Between a painted 63 mm PVC float and the 10 mm thick anodised aluminium plate that cradles it, an underwater vehicle needs something to fill the gap and keep the plate's edges off the paint. The cradle is an arc of 33.5 mm radius about the float's axis, which starts 6 degrees above horizontal on the inboard side and runs down past 80 degrees below it; beyond about 45 degrees a separate pad supports the float. It presses with some 10 N when the vehicle lies on its floats, stays in fresh water, is fixed to the float for good, and is needed 200 times a year.

The gap is 2 mm, so this is a thin curved strip under almost no load: 10 N over some 270 mm² is 0.04 MPa. What matters is the shape. Sintered PA12 gives the curve and the tapered flanks without tooling, and the slightly rough surface takes adhesive well.

The inner radius is 31.55 mm, which leaves 0.05 mm for the bond to the float, and the outer is the cradle's 33.5. The strip starts at the cradle's upper end and covers 46 degrees, to 40 below horizontal, just short of where the pad takes over.

It is 10 mm wide where it meets the plate and 12 mm at the float. The extra millimetre on each side stands between the plate's edges and the paint.

The model, in build123d:

```python
"""Cradle liner. The z axis is the float's, with z = 0 in the middle of the plate's thickness.
The strip runs down from the x axis, which points inboard and 6 degrees above horizontal."""

from build123d import *

BOND = 0.1  # added to the float's diameter, as room for the adhesive
FLOAT_D = 63
FLOAT_R = FLOAT_D / 2
LINER_T = 2
LINER_W = 12
LINER_ARC = 46
BAND_T = 10


def half_section(*corners):
    """The half section of a round piece, from (radius, z) corners."""
    with BuildSketch(Plane.XZ) as section:
        with BuildLine():
            Polyline(*corners, close=True)
        make_face()
    return section.sketch


r = FLOAT_R + BOND / 2
with BuildPart() as liner:
    revolve(half_section((r, -LINER_W / 2), (FLOAT_R + LINER_T, -BAND_T / 2), (FLOAT_R + LINER_T, BAND_T / 2), (r, LINER_W / 2)), Axis.Z, LINER_ARC)

result = liner.part
```
